This piece closes the output end of a servo motor and bolts it to a machine. Measured from its 72 mm square flange face and the shaft axis, with x to the right and y up as one looks at that face from the machine, the machine takes a 60 j6 spigot 2.5 mm high and four M5 screws on a 75 mm circle at 45°, put in from behind past housing walls 24 mm from both centre lines. Inside sit a 42 x 7 mm shaft seal from 1 mm deep, and a 40 x 12 mm bearing whose rear face is 24 mm deep, with a bevelled retaining ring before it. The motor housing starts 23 mm back, with a 62 mm bore to centre in and seal against, a 2.5 mm dowel at (12.4, 32.8), and four M4 socket screws at (-18.5, 31.2) and its quarter turns, whose heads must stay below the face. Potted windings begin 27.4 mm back inside 46 mm diameter, and 28.9 mm back outside it. The bearing brings 550 N sideways and 100 N inward; peak torque is 11.7 Nm. 10,000 a year are needed.

Hub, rim and corner recesses make this a die casting in A380, with a slide in each corner and 0.5 mm left on the faces to be turned. The recess walls lie 22 mm from the axis and meet in a 4.5 mm radius centred on the M5 screw, so its head just fits. Clearance holes of 6.2 mm let the screws lean as they enter.

Four cored pockets separate the 47 mm hub from the rim and thin the walls, but the rim is still about 8 mm thick at the middle of each side and may be porous there. The ribs between them start at 2 mm and thicken with the draft. The web left in front of the pockets is 2.5 mm at its thinnest.

The seal's seat is wider than the bearing's, so the bearing goes in from the front, up to a shoulder with a 34 mm bore. Spigot and bearing seat are turned in one chucking to keep them concentric. The rear spigot carries an O-ring groove, and the M4 heads sink 4.5 mm into the flange.

CAD program (build123d, mm):

```python
"""Front shield."""

from functools import cache
from math import cos, dist, radians, sin, tan
from build123d import *

FRAME = 72
HALF = FRAME / 2
SHIELD_L = 23
HOUSING_Z = -SHIELD_L
EDGE_R = 2
SHIELD_WALL = 22
HOUSING_WALL = 24
SHIELD_ROOT_R = 4.5
HOUSING_ROOT_R = 2.5
SHIELD_RAMP = (-19, -22.3)
SHIELD_DRAFT = 0.5
CORE_DRAFT = 1
BREAK, SEAM = 0.2, 0.3  # broken edges, and the chamfer at the front shield's seam
LEAD = 0.5  # lead-in of bores and spigots
STOCK = 0.5  # on the faces of castings that are machined
FLANGE_T, FLANGE_R, FLANGE_EDGE = 7, 3, 0.5
SPIGOT_D, SPIGOT_H = 60, 2.5
RECESS_D, RECESS_Z = 55, -1
MOUNT_PCD, MOUNT_D = 75, 6.2  # for M5 x 16, which leans 2.5 to bring its head past the housing
FLANGE_BLEND, MOUNT_SEAT_D = 0.8, 8.9  # between the flange's back and the recesses, and the flat under each screw's head
TIE_AT, TIE_HOLE_D, TIE_SINK_D, TIE_SINK = (-18.5, 31.2), 4.5, 7.6, 4.5
FRONT_REGISTER_D = 62
REGISTER_L, REGISTER_WALL, REGISTER_PLAY = 5.5, 2.6, 0.05
GROOVE_DEPTH = 1.15
GROOVE_W = 2
GROOVE_AT = 1
DOWEL_AT = (12.4, 32.8)
DOWEL_SEAT_D = 2.48
DOWEL_MOUTH_D = 3.2
DOWEL_DRILL = 7.5
FRONT_BEARING = (17, 40, 12)
FRONT_BEARING_Z = -24
FRONT_SEAT_PLAY = 0.01
SEAL_D = 42
SEAL_W = 7
BORE_RING_D = 42.2
BORE_RING_EDGE = 1.25
BEVEL = 15
BORE_GROOVE_D, BORE_GROOVE_UNDER = 43.2, 0.3  # the groove starts behind the bearing's face, so that the ring bears on the bearing
BORE_RING_Z = FRONT_BEARING_Z + FRONT_BEARING[2]
FRONT_HUB_D, FRONT_HUB_Z, FRONT_HUB_BORE = 47, -26.5, 34
SHIELD_POCKET_Z, SHIELD_RIB, SHIELD_POCKETS = -3.5, 2, 4
SHIELD_CORES = ((TIE_AT, 4.2, 19.5), ((17.8, 30.8), 4.2, 19.5), ((11.6, 32.4), 3.8, 17), ((-11.6, 32.4), 3.8, 17))  # place, diameter, depth
UP = (Align.CENTER, Align.CENTER, Align.MIN)
DOWN = (Align.CENTER, Align.CENTER, Align.MAX)
FLIP = Rot(0, 180, 0)


def polar(r, angle):
    return r * cos(radians(angle)), r * sin(radians(angle))


def four(x, y):
    """A point and its three copies, a quarter turn apart."""
    return [(x, y), (-y, x), (-x, -y), (y, -x)]


def slope(length, angle):
    return abs(length) * tan(radians(angle))


def outline(points, plane=Plane.XZ):
    """A polygon; on the XZ plane it is the half section (radius, z) of a round piece."""
    with BuildSketch(plane) as sketch:
        with BuildLine():
            Polyline(*points, close=True)
        make_face()
    return sketch.sketch


def cross(z, half, wall, root_r, edge_r=EDGE_R):
    """The body's section: a square with a recess in each corner."""
    with BuildSketch(Plane.XY.offset(z)) as sketch:
        Rectangle(2 * half, 2 * wall)
        Rectangle(2 * wall, 2 * half)
        fillet(sketch.vertices().sort_by_distance((0, 0, 0))[4:], edge_r)
        fillet([v for v in sketch.vertices() if abs(abs(v.X) - abs(v.Y)) < 0.01], root_r)
    return sketch.sketch


def register(bore, way):
    """Radius and height along a turned spigot with its O-ring groove, from the joint face to the tip."""
    r, bottom = (bore - REGISTER_PLAY) / 2, bore / 2 - GROOVE_DEPTH
    path = [(r, 0), (r, GROOVE_AT), (bottom, GROOVE_AT), (bottom, GROOVE_AT + GROOVE_W), (r, GROOVE_AT + GROOVE_W), (r, REGISTER_L - LEAD), (r - LEAD, REGISTER_L)]
    return [(x, way * z) for x, z in path]


def register_cut(bore, way, face, inner):
    """What the lathe takes from a cast joint face, its spigot and the spigot's tip."""
    beyond = way * (REGISTER_L + 2)
    path = [(FRAME, 0), *register(bore, way), (inner, way * REGISTER_L), (inner, beyond), (FRAME, beyond)]
    return outline([(r, face + z) for r, z in path])


def cast_spigot(bore, way, face):
    """The half section of a spigot as cast."""
    lean, inner = slope(REGISTER_L, 3), bore / 2 - REGISTER_WALL
    tip = face + way * (REGISTER_L + STOCK)
    outer, root = bore / 2 + STOCK, face + way * STOCK
    return outline([(inner - lean, face), (outer + lean + 0.6, face), (outer + lean + 0.6, root), (outer + lean, root + way * 0.6), (outer, tip), (inner, tip)])


@cache
def dowel_hole(d):
    """A blind hole along -z, jig-drilled and reamed for the dowel's press fit, with its lead-in."""
    with BuildPart() as hole:
        revolve(outline([(0, 0), (DOWEL_MOUTH_D / 2, 0), (d / 2, (d - DOWEL_MOUTH_D) / 2), (d / 2, -DOWEL_DRILL), (0, -DOWEL_DRILL - slope(d / 2, 31))]), Axis.Z)
    return hole.part


def shield_pocket():
    """One of the cored pockets between hub and rim; the ribs stand between them."""
    back, half_turn = HOUSING_Z - STOCK, 180 / SHIELD_POCKETS
    with BuildPart() as pocket:
        for z in (back, SHIELD_POCKET_Z):
            lean = slope(z - back, CORE_DRAFT)
            apex = (SHIELD_RIB / 2 + lean) / sin(radians(half_turn))
            with BuildSketch(Plane.XY.offset(z)) as sketch:
                Circle(FRONT_REGISTER_D / 2 - REGISTER_WALL - slope(REGISTER_L, 3) - lean)
                Circle(FRONT_HUB_D / 2 + lean, mode=Mode.SUBTRACT)
                add(outline([(apex, 0), *[(apex + HALF, way * slope(HALF, half_turn)) for way in (-1, 1)]], Plane.XY), mode=Mode.INTERSECT)
                fillet(sketch.vertices(), 1.8 - lean)
        loft(ruled=True)
        fillet(pocket.faces().sort_by(Axis.Z)[-1].edges(), 0.8)
    return pocket.part


def flange_blend():
    """The blends between the flange's back and the two walls of one recess; they stop short of the screw's head."""
    with BuildSketch(Plane.YZ.offset(HALF - EDGE_R - BREAK)) as section:
        with Locations((SHIELD_WALL - 1, 1 - FLANGE_T)):
            Rectangle(FLANGE_BLEND + 1, FLANGE_BLEND + 1, align=(Align.MIN, Align.MAX))
        with Locations((SHIELD_WALL + FLANGE_BLEND, -FLANGE_T - FLANGE_BLEND)):
            Circle(FLANGE_BLEND, mode=Mode.SUBTRACT)
    with BuildPart() as blend:
        extrude(section.sketch, amount=SHIELD_WALL + SHIELD_ROOT_R - HALF + EDGE_R)
        mirror(about=Plane((0, 0, 0), z_dir=(1, -1, 0)))
        with Locations((*polar(MOUNT_PCD / 2, 45), 0)):
            Cylinder(MOUNT_SEAT_D / 2, SHIELD_L, align=DOWN, mode=Mode.SUBTRACT)
    return blend.part


@cache
def cast_front_shield():
    half = lambda z: HALF - slope(z, SHIELD_DRAFT)
    back, seat_r, seal_r = HOUSING_Z - STOCK, FRONT_BEARING[1] / 2 - STOCK, SEAL_D / 2 - STOCK
    with BuildPart() as shield:
        with BuildSketch(Plane.XY.offset(STOCK)):
            RectangleRounded(*[FRAME + 2 * slope(STOCK, SHIELD_DRAFT)] * 2, FLANGE_R)
        extrude(amount=-FLANGE_T - STOCK, taper=SHIELD_DRAFT)
        fillet(shield.faces().sort_by(Axis.Z)[0].edges(), FLANGE_EDGE)
        loft([cross(1 - FLANGE_T, half(1 - FLANGE_T), SHIELD_WALL, SHIELD_ROOT_R),
              cross(SHIELD_RAMP[0], half(SHIELD_RAMP[0]), SHIELD_WALL, SHIELD_ROOT_R),
              cross(SHIELD_RAMP[1], half(SHIELD_RAMP[1]), HOUSING_WALL, HOUSING_ROOT_R),
              cross(HOUSING_Z + SEAM, half(HOUSING_Z + SEAM), HOUSING_WALL, HOUSING_ROOT_R),
              cross(back, half(back) - SEAM - STOCK, HOUSING_WALL - SEAM - STOCK, HOUSING_ROOT_R + SEAM + STOCK, EDGE_R - SEAM - STOCK)], ruled=True)
        with PolarLocations(0, 4):
            add(flange_blend())
        with Locations((0, 0, STOCK)):
            Cone(SPIGOT_D / 2 + STOCK + 0.1, SPIGOT_D / 2 + STOCK, SPIGOT_H, align=UP)
        revolve(cast_spigot(FRONT_REGISTER_D, -1, HOUSING_Z), Axis.Z)
        with Locations((0, 0, back)):
            Cone(FRONT_HUB_D / 2 - 0.3, FRONT_HUB_D / 2 - 0.1, back - FRONT_HUB_Z, align=DOWN)
        with PolarLocations(0, SHIELD_POCKETS):
            add(shield_pocket(), mode=Mode.SUBTRACT)
        # recess, seal seat and bearing seat, on one core
        revolve(outline([(0, SPIGOT_H + STOCK), (RECESS_D / 2 + 0.5, SPIGOT_H + STOCK), (RECESS_D / 2, RECESS_Z + 1), (RECESS_D / 2 - 1, RECESS_Z),
                         (seal_r + 0.2, RECESS_Z), (seal_r - 0.1, RECESS_Z - SEAL_W + STOCK), (seat_r + 0.2, RECESS_Z - SEAL_W + STOCK),
                         (seat_r - 0.3, FRONT_BEARING_Z + STOCK), (FRONT_HUB_BORE / 2 + 0.2, FRONT_BEARING_Z + STOCK), (FRONT_HUB_BORE / 2, FRONT_HUB_Z), (0, FRONT_HUB_Z)]),
                Axis.Z, mode=Mode.SUBTRACT)
        # the corners are cored, but for the dowel's place: blind, or through for the tie screws
        for place, d, depth in SHIELD_CORES:
            with Locations(*[(*spot, back) for spot in four(*place) if dist(spot, DOWEL_AT) > d]):
                Cone(d / 2, d / 2 - slope(depth, CORE_DRAFT), depth, align=UP, mode=Mode.SUBTRACT)
        with Locations(*[(x, y, STOCK) for x, y in four(*TIE_AT)]):
            Cone(TIE_SINK_D / 2 - STOCK, TIE_SINK_D / 2 - 0.25, TIE_SINK, align=DOWN, mode=Mode.SUBTRACT)
    return shield.part


def shield_face():
    """The turned flange face and spigot, from the outside in."""
    r = SPIGOT_D / 2
    return [(FRAME, 0), (r, 0), (r, SPIGOT_H - LEAD), (r - LEAD, SPIGOT_H), (RECESS_D / 2, SPIGOT_H)]


def shield_bore():
    """The turned seats of the lip ring and the front bearing, from the mouth in."""
    seal, seat, step = SEAL_D / 2, (FRONT_BEARING[1] + FRONT_SEAT_PLAY) / 2, RECESS_Z - SEAL_W
    return [(seal + LEAD, RECESS_Z), (seal, RECESS_Z - LEAD), (seal, step), (seat + 0.3, step), (seat, step - 0.3), (seat, FRONT_BEARING_Z), (FRONT_HUB_BORE / 2, FRONT_BEARING_Z)]


def bevel_z(r):
    """The slanted flank of the retaining ring and of its groove."""
    return BORE_RING_Z + BORE_RING_EDGE + slope(1, BEVEL) * (BORE_RING_D / 2 - r)


with BuildPart() as shield:
    add(cast_front_shield())
    revolve(outline([*shield_face(), (RECESS_D / 2, 5), (FRAME, 5)]), Axis.Z, mode=Mode.SUBTRACT)
    chamfer(shield.faces().filter_by(Plane.XY).filter_by_position(Axis.Z, -BREAK, BREAK)[0].outer_wire().edges(), FLANGE_EDGE)
    revolve(outline([(0, RECESS_Z), *shield_bore(), (0, FRONT_BEARING_Z)]), Axis.Z, mode=Mode.SUBTRACT)
    mouth, bottom, back = FRONT_HUB_BORE / 2, BORE_GROOVE_D / 2, BORE_RING_Z - BORE_GROOVE_UNDER
    revolve(outline([(mouth, back), (bottom, back), (bottom, bevel_z(bottom)), (mouth, bevel_z(mouth))]), Axis.Z, mode=Mode.SUBTRACT)
    revolve(register_cut(FRONT_REGISTER_D, -1, HOUSING_Z, FRONT_HUB_D / 2 + 2), Axis.Z, mode=Mode.SUBTRACT)
    with PolarLocations(MOUNT_PCD / 2, 4, 45):
        Cylinder(MOUNT_D / 2, FLANGE_T, align=DOWN, mode=Mode.SUBTRACT)
    with Locations(*four(*TIE_AT)):
        CounterBoreHole(TIE_HOLE_D / 2, TIE_SINK_D / 2, TIE_SINK)
    with Locations(Pos(*DOWEL_AT, HOUSING_Z) * FLIP):
        add(dowel_hole(DOWEL_SEAT_D), mode=Mode.SUBTRACT)

result = shield.part
```
